This is the last wheel in a welding turntable's drive. It sits on the table's spindle, on a 35.95 mm seat with a parallel key 10 × 8 × 20 mm whose top lies 21 mm from the axis. It is clamped between a support ring, 45 mm across, and a spindle shoulder 20.5 mm above that ring. Heights count from the ring's top. The driving pinion has 18 teeth of module 1.5 at 20 degrees, stands 70.5 mm from the spindle's axis, and its teeth reach from 4.6 to 21.6 mm. A fixed boss surrounds the lower end up to 2.5 mm; the circlip in it ends at -0.5 mm, and its lugs leave 50.3 mm open. The wheel passes 60 N m at low speed and turns at up to 15 rpm, greased and covered; 300 are made a year.

Centres of 70.5 mm at module 1.5 need 94 teeth in all, so this wheel has 76. At 60 N m the tooth force is 60 / 0.057 = 1,053 N. Over a 15 mm face that bends the roots to about 110 MPa, which C45 carries even when soft. The flanks ask for more: against the small pinion they press with about 850 MPa at the pitch line, and soft C45 bears only some 600 before it pits in long use. So the teeth are hardened to 50-55 HRC, which bears about 1,000. The blank is turned and the keyway broached, then the teeth are hobbed on the finished bore so that they run true to it. They are hardened last, by induction, which leaves the bore soft.

The teeth can't start at the bottom, where the boss is. A hub of 48 mm, 5.5 mm high, lifts them 3 mm clear of the boss. It turns 0.5 mm above the circlip, within the circle of its lugs. The 15 mm face then lies wholly within the pinion's.

The keyway's floor is 21.4 mm from the axis, 0.4 above the key. About 2 mm of hub is left over its corners, so the solid part above has to carry the torque.

The model, in build123d:

```python
"""Gear."""

from math import acos, cos, degrees, hypot, pi, radians, sin, tan
from build123d import *

MODULE = 1.5
GEAR_TEETH = 76
BACKLASH = 0.08
GEAR_BORE, GEAR_HUB_D, GEAR_HUB, GEAR_FACE = 36, 48, 5.5, 15
GEAR_KEY = (10, 8, 20)
GEAR_KEYWAY = 21.4
KEYWAY_R = 0.5  # against cracks in the quench
ABOVE = (Align.CENTER, Align.CENTER, Align.MIN)


def polar(r, angle):
    return r * cos(radians(angle)), r * sin(radians(angle))


def chamfered(profile):
    """The corners (diameter, z) of a turned profile; a third number chamfers that corner."""
    corners = []
    for k, (d, z, *size) in enumerate(profile):
        for near in (profile[k - 1], profile[(k + 1) % len(profile)]) if size else ():
            share = size[0] / hypot((near[0] - d) / 2, near[1] - z)
            corners.append((d + share * (near[0] - d), z + share * (near[1] - z)))
        if not size:
            corners.append((d, z))
    return corners


def half_section(profile):
    with BuildSketch(Plane.XZ, mode=Mode.PRIVATE) as section:
        Polygon(*[(d / 2, z) for d, z in chamfered(profile)], align=None)
    return section.sketch


def spur_outline(teeth, z):
    """Involute teeth of 20 degrees, one of them centred on +x."""
    pitch_r = MODULE * teeth / 2
    base_r, tip_r, root_r = pitch_r * cos(radians(20)), pitch_r + MODULE, pitch_r - 1.25 * MODULE
    involute = lambda r: tan(acos(base_r / r)) - acos(base_r / r)
    half = lambda r: degrees((pi * MODULE / 2 - BACKLASH) / 2 / pitch_r + involute(pitch_r) - involute(max(r, base_r)))
    start, step = max(base_r, root_r), 360 / teeth
    edges = []
    for a in (k * step for k in range(teeth)):
        for side in (-1, 1):
            edges.append(Edge.make_three_point_arc(*[polar(r, a + side * half(r)) for r in (start, (start + tip_r) / 2, tip_r)]))
            if start > root_r:
                edges.append(Edge.make_line(polar(root_r, a + side * half(start)), polar(start, a + side * half(start))))
        edges.append(Edge.make_three_point_arc(*[polar(tip_r, a + s * half(tip_r)) for s in (-1, 0, 1)]))
        edges.append(Edge.make_three_point_arc(polar(root_r, a + half(start)), polar(root_r, a + step / 2), polar(root_r, a + step - half(start))))
    return Pos(0, 0, z) * Face(Wire(edges))


GEAR_L = GEAR_HUB + GEAR_FACE
GEAR_BLANK = [(GEAR_BORE, GEAR_L, 0.6), (MODULE * (GEAR_TEETH + 2), GEAR_L), (MODULE * (GEAR_TEETH + 2), GEAR_HUB), (GEAR_HUB_D, GEAR_HUB), (GEAR_HUB_D, 0, 0.3), (GEAR_BORE, 0, 0.3)]
blank = GEAR_BLANK
teeth = GEAR_TEETH
hub = GEAR_HUB
face = GEAR_FACE
key_w = GEAR_KEY[0]
keyway = GEAR_KEYWAY

bore, length, lead_in = blank[0]
with BuildPart() as wheel:
    revolve(half_section(blank), Axis.Z)
    with Locations((0, 0, hub)):
        Cylinder(MODULE * (teeth + 4) / 2, face, align=ABOVE, mode=Mode.SUBTRACT)
    extrude(spur_outline(teeth, hub), face, dir=(0, 0, 1))
    with Locations((0, 0, length)):
        CounterSinkHole(bore / 2, bore / 2 + lead_in, counter_sink_angle=90)
    with BuildSketch():
        RectangleRounded(keyway, key_w, KEYWAY_R, align=(Align.MIN, Align.CENTER))
    extrude(amount=length, mode=Mode.SUBTRACT)

result = wheel.part
```
